Goals in a tabletop foosball game are counted by pushing a slider along this part, which must show the places 0 to 9. It spans two supports on a flat cover. From the middle of the span, each support, moulded in ABS, has an upright peg at 57 mm, 4 mm thick, in a pocket 10.1 mm wide that ends 61.4 mm out. The pocket's mouth, 51 mm out, has its upper edge 6 mm above the cover. The slider is 16 mm long and has 9.9 mm between its legs; its springy tongues leave 2.2 mm of height and should be bent by 0.3 mm. A finger may press down with 10 N. It is used indoors, and 100,000 are made a year.

The slider sets the section: 9.5 mm wide leaves 0.2 mm at each leg, and 2.5 mm thick bends the tongues by 0.3 mm. I mould the bar in ABS, which can be cemented to the pegs through a 4.1 mm hole near each end. It is 122 mm long, 4 mm past each peg.

The slider's centre can travel 43 mm each way between the supports. Ten marks at 9.3 mm pitch end at 41.85 mm, so each can be framed. They are grooves, 0.3 mm deep, moulded in the top.

With its top 6 mm up, the bar hangs 3.5 mm over the cover. With its ends held rigid, a 10 N push puts at most about 30 MPa in it, at a peg hole (169 N mm / 5.6 mm³), which ABS bears. If the ends give, the bar comes to rest on the cover.

The part in FreeCAD (millimetres):

```python
"""Score bar. Cemented on the supports' pegs, clear of the cover at z = 0."""

import math

import FreeCAD as App
import Part
from FreeCAD import Vector

DRAFT = 1
PEG_X = 57
PEG_D = 4
BAR_W, BAR_T, BAR_TOP = 9.5, 2.5, 6
BAR_L = 2 * (PEG_X + 4)
TICK_PITCH = 9.3
TICK_L, TICK_W, TICK_DEPTH = 1.2, 6, 0.3
CORNER_R = 1


def frustum(length, width, top_length, top_width, height, base):
    """Block centred on the Z axis, with its own length and width at the top."""
    wedge = Part.makeWedge(
        -length / 2, 0, -width / 2, -top_width / 2, -top_length / 2,
        length / 2, height, width / 2, top_width / 2, top_length / 2,
    )
    return wedge.rotated(Vector(0, 0, 0), Vector(1, 0, 0), 90).translated(base)


base = Vector(0, 0, BAR_TOP - BAR_T)
inset = BAR_T * math.tan(math.radians(DRAFT / 2))
inner_l = BAR_L - 2 * CORNER_R
inner_w = BAR_W - 2 * CORNER_R

# Two crossed blocks, with a quarter cone in each corner
lengthwise = frustum(BAR_L, inner_w, BAR_L - 2 * inset, inner_w, BAR_T, base)
crosswise = frustum(inner_l, BAR_W, inner_l, BAR_W - 2 * inset, BAR_T, base)
corners = []
for sx, sy, angle in [(1, 1, 0), (-1, 1, 90), (-1, -1, 180), (1, -1, 270)]:
    centre = base + Vector(sx * inner_l / 2, sy * inner_w / 2, 0)
    corner = Part.makeCone(
        CORNER_R, CORNER_R - inset, BAR_T, centre, Vector(0, 0, 1), 90
    )
    corners.append(corner.rotated(centre, Vector(0, 0, 1), angle))
bar = lengthwise.multiFuse([crosswise] + corners).removeSplitter()

cutters = []
for x in (-PEG_X, PEG_X):
    cutters.append(
        Part.makeCylinder((PEG_D + 0.1) / 2, BAR_T + 2, base + Vector(x, 0, -1))
    )

tick_inset = TICK_DEPTH * math.tan(math.radians(20))
for i in range(10):
    cutters.append(
        frustum(
            TICK_L - 2 * tick_inset,
            TICK_W - 2 * tick_inset,
            TICK_L,
            TICK_W,
            TICK_DEPTH,
            Vector((i - 4.5) * TICK_PITCH, 0, BAR_TOP - TICK_DEPTH),
        )
    )

result = bar.cut(cutters)
Part.show(result)
```
